- Needed: a cover for the dry gear case of a push-rod feed, in a machine that works under sewage. 60 a year.
- Datum: front edge of the housing's side face, at the height of the rod. The face runs 160 back, from 50 below to 16 above. Another housing closes on the front edge; stay 1 mm clear of it. A sprung lid reaches out over the cover and can come down to the housing's top, 16 above; stay below that.
- Seal: a 1.5 mm cord in the face, round an area of 132 x 47.5.
- Threads for the cover: eight M3, at 10, 52, 94 and 136 back, 47 below and 6 above.
- Four M5 screws pass through to hold a side plate: at 28, 68 and 152 back, 10.5 above, and at 152 back, 15.5 below. Their spacers stand on the cover and are cut to suit.
- Shaft ends stop at least 0.4 mm under the face. The loose washers of two idler gears come to 0.16 mm under it, and only the cover keeps them on their pins.
- Test pressure: 0.5 bar inside.

This is a flat lid that must stay flat on a cord seal, so I laser-cut it from 3.04 mm stainless 304 sheet. It needs no forming, and no coating that the spacers could wear through.

The plate runs from 2 to 160 behind the datum, which keeps it off the front housing, and has 3 mm corners. Its top edge is 15.7 above the datum, 0.3 below the lid's lowest place. Eight 3.4 mm holes match the M3 threads and four 5.5 mm holes pass the side plate's screws.

Thickness follows from the span of 53 between the screw rows. At 0.5 bar the bending stress is about 0.75 × 0.05 × (53 / 3.04)² = 11 MPa. The pressure's whole force is 132 × 47.5 × 0.05 = 314 N, or 39 N a screw.

The inside is plain, because the shafts already end below the face. It must also stay flat over the two idlers, as it keeps their washers on, which lie 0.16 mm under it.

The model, in CadQuery:

```python
"""Gear cover, drawn lying on its inner face. The origin is at the datum; x runs back, y up and z out of the housing."""

import cadquery as cq

THIN_PLATE = 3.04
FEED_LENGTH = 160
FEED_BOTTOM = -50
FEED_TOP = 16
COVER_SCREWS = [(y, z) for y in (10, 52, 94, 136) for z in (-47, 6)]
SKIRT_SCREWS = [(28, 10.5), (68, 10.5), (152, 10.5), (152, -15.5)]

result = (
    cq.Workplane("XY", origin=(2, FEED_BOTTOM - 0.5, 0))
    .box(FEED_LENGTH - 2, (FEED_TOP - 0.3) - (FEED_BOTTOM - 0.5), THIN_PLATE, centered=False)
    .edges("|Z")
    .fillet(3)
    .faces(">Z")
    .workplane(origin=(0, 0, 0))
    .pushPoints(COVER_SCREWS)
    .hole(3.4)
    .faces(">Z")
    .workplane(origin=(0, 0, 0))
    .pushPoints(SKIRT_SCREWS)
    .hole(5.5)
)
```
